- Joins two rotor blades to a 75 mm helicopter shaft that passes through it, and rocks 4.5° each way on a hinge.
- Datum: where the blade axes meet the shaft's. They rise 1.7° outward.
- Hinge: 28 mm above, square to the blades. Two bushes, 20 bore, 23 outside, with 1.5 mm flanges, run against bosses whose faces are 49.5 mm from the shaft's axis.
- Each blade's 39.99 mm spindle ends 66 mm out; its M16 screw reaches in to 45 mm. A 48 mm thrust washer bears at 96 mm.
- Two stop pads, 38 wide and 16 high, face the shaft at the hub's underside. They sit 11 mm deep in the hub and stand out of it toward the shaft, each on two M4 screws 26 mm apart and, measured along the blades, 48.5 mm from the shaft's axis.
- Loads: 52 kN pull per blade, 745 N m of torque, 820 at take-off.
- Outdoors; 50 a year.

The pull of one blade runs round the shaft to the other, so the hub is a closed frame: a barrel 79 mm high with a window. Its cheeks are 15 mm thick beside the hinge. With the 23 mm bush holes out, the two leave about 1,650 mm², or 32 MPa before bending.

The window clears the shaft by 6 mm along the blades; rocking uses 4.7 mm at the bottom edge. Across, it is 102.2 mm wide, which fits bosses and flanges with 0.1 mm a side.

Each 60 mm neck has a 40 mm bore, 30 deep, with an M16 thread behind it. Only 21 mm of thread holds 52 kN, so I choose quenched and tempered 42CrMo4. A forging die isn't worth it for 50, so it is milled from solid: barrel and window from above and below, necks from their ends. The pads sit in pockets at the floor.

The model, in FreeCAD:

```python
"""Lower hub."""

import FreeCAD as App
import Part
from FreeCAD import Vector

OUTER_D = 75
CONE = 1.7
UNDERSLING = 28
HUB_FACE, HUB_CHEEK, HUB_ROOM, HUB_NECK_D, HUB_FLOOR = 96, 15, 6, 60, -30
HUB_TOP, HUB_EDGE_R, HUB_FLAT = UNDERSLING + 21, 8, (20, 34)  # a neck stands on a flat of the barrel: how far that lies from the shaft's skin, and half the barrel's width 2 mm beyond it
WINDOW_FLAT = 17.5  # half the seat of a bush's flange
TEETER_PAD = (11, 38, 16)
PAD_SCREW = (5, 13)
TRUNNION_BOSS = (32, 12)
TRUNNION_PLAY = 0.1
TEETER_BUSH = (20, 23, 16.5, 30, 1.5)
SPINDLE = [(25, 66), (39.99, 66, 0.8), (39.99, 235), (68, 235, 0.4), (68, 240), (65.1, 240), (65.1, 242.65), (68, 242.65), (68, 245, 0.5), (16.5, 245), (16.5, 228.5), (25, 226)]  # an O-ring in its head keeps the grease in
GRIP_NEEDLES = (40, 47, 20)
PITCH = {3: 0.5, 4: 0.7, 5: 0.8, 6: 1, 8: 1.25, 10: 1.5, 12: 1.75, 14: 2, 16: 2}
X, Y, Z = Vector(1, 0, 0), Vector(0, 1, 0), Vector(0, 0, 1)


def half_section(points):
    """The half section of a turned piece from (diameter, z)."""
    corners = [Vector(d / 2, 0, z) for d, z in points]
    return Part.Face(Part.makePolygon(corners + corners[:1]))


def rounded_box(length, width, height, corner, radius, edge_x):
    """A box whose upright edges at these x are rounded."""
    box = Part.makeBox(length, width, height, corner)
    edges = [e for e in box.Edges
             if e.BoundBox.ZLength > height / 2 and any(abs(e.CenterOfMass.x - x) < 0.01 for x in edge_x)]
    return box.makeFillet(radius, edges)


def tapped(size, depth):
    """A blind tapped hole along -z, drilled three pitches deeper."""
    core, floor = round(size - PITCH[size], 1), -depth - 3 * PITCH[size]
    return half_section([(0, 0), (size, 0), (size, -depth), (core, -depth), (core, floor), (0, floor - 0.3 * core)]).revolve(Vector(0, 0, 0), Z, 360)


def spindle_place(end):
    """A blade's pitch axis in its hub."""
    return App.Placement(Vector(0, 0, 0), App.Rotation(Z, 90 - 90 * end) * App.Rotation(Y, -CONE))


def along_span(d, start, stop):
    """A cylinder along the span."""
    return Part.makeCylinder(d / 2, stop - start, Vector(start, 0, 0), X)


def pad_place(shaft, end):
    """A stop's seat in its hub: in the window's wall, at the hub's floor."""
    turn = App.Placement(Vector(0, 0, 0), App.Rotation(Z, 90 - 90 * end))
    return turn * App.Placement(Vector(shaft / 2 + HUB_ROOM, 0, HUB_FLOOR), App.Rotation())


def pad_pocket(grow=0):
    depth, width, height = TEETER_PAD
    return rounded_box(depth + 8, width + 2 * grow, height, Vector(-8, -width / 2 - grow, 0), 4.2 - grow, [depth])


def pad_screws(z=0):
    return [App.Placement(Vector(PAD_SCREW[0], side * PAD_SCREW[1], z), App.Rotation(X, 180)) for side in (1, -1)]


def hub_window(shaft):
    """Half its width between the cheeks."""
    return shaft / 2 + TRUNNION_BOSS[1] + TRUNNION_PLAY + TEETER_BUSH[4]


def hub_flank(shaft):
    """Three points of the barrel's arc on the +y side; it runs a little past the flats."""
    end = shaft / 2 + HUB_FLAT[0] + 2
    return [Vector(-end, HUB_FLAT[1], HUB_FLOOR), Vector(0, hub_window(shaft) + HUB_CHEEK, HUB_FLOOR), Vector(end, HUB_FLAT[1], HUB_FLOOR)]


shaft = OUTER_D

r, flank = shaft / 2, hub_flank(shaft)
side, flat, other = flank[1].y, r + HUB_FLAT[0], [Vector(p.x, -p.y, p.z) for p in flank]
profile = Part.Wire([
    Part.Arc(*flank).toShape(),
    Part.LineSegment(flank[-1], other[-1]).toShape(),
    Part.Arc(*reversed(other)).toShape(),
    Part.LineSegment(other[0], flank[0]).toShape(),
])
part = Part.Face(profile).extrude(Vector(0, 0, HUB_TOP - HUB_FLOOR))
part = part.makeFillet(HUB_EDGE_R, [e for e in part.Edges if isinstance(e.Curve, Part.Circle) and abs(e.CenterOfMass.z - HUB_TOP) < 0.01])

for end in (1, -1):
    place = spindle_place(end).toMatrix()
    beyond = Part.makeBox(10, 4 * side, 4 * side, Vector(flat, -2 * side, -2 * side))
    part = part.cut(beyond.transformed(place))
    part = part.fuse(along_span(HUB_NECK_D, flat, HUB_FACE).transformed(place))
part = part.removeSplitter()

half_x, half_y = r + HUB_ROOM, hub_window(shaft)
part = part.cut(rounded_box(2 * half_x, 2 * half_y, 140, Vector(-half_x, -half_y, -70), half_x - WINDOW_FLAT, [-half_x, half_x]))

for s in (1, -1):
    part = part.cut(Part.makeCylinder(TEETER_BUSH[1] / 2, HUB_CHEEK + 1, Vector(0, s * side, UNDERSLING), Vector(0, -s, 0)))

for end in (1, -1):
    seat = pad_place(shaft, end)
    part = part.cut(pad_pocket(0.1).transformed(seat.toMatrix()))
    for screw in pad_screws(TEETER_PAD[2]):
        part = part.cut(tapped(4, 10.5).transformed((seat * screw).toMatrix()))

for end in (1, -1):
    place = spindle_place(end).toMatrix()
    part = part.cut(along_span(GRIP_NEEDLES[0], SPINDLE[0][1], HUB_FACE).transformed(place))
    part = part.cut(along_span(16, r, HUB_FACE).transformed(place))  # M16

result = part.removeSplitter()
Part.show(result)
```
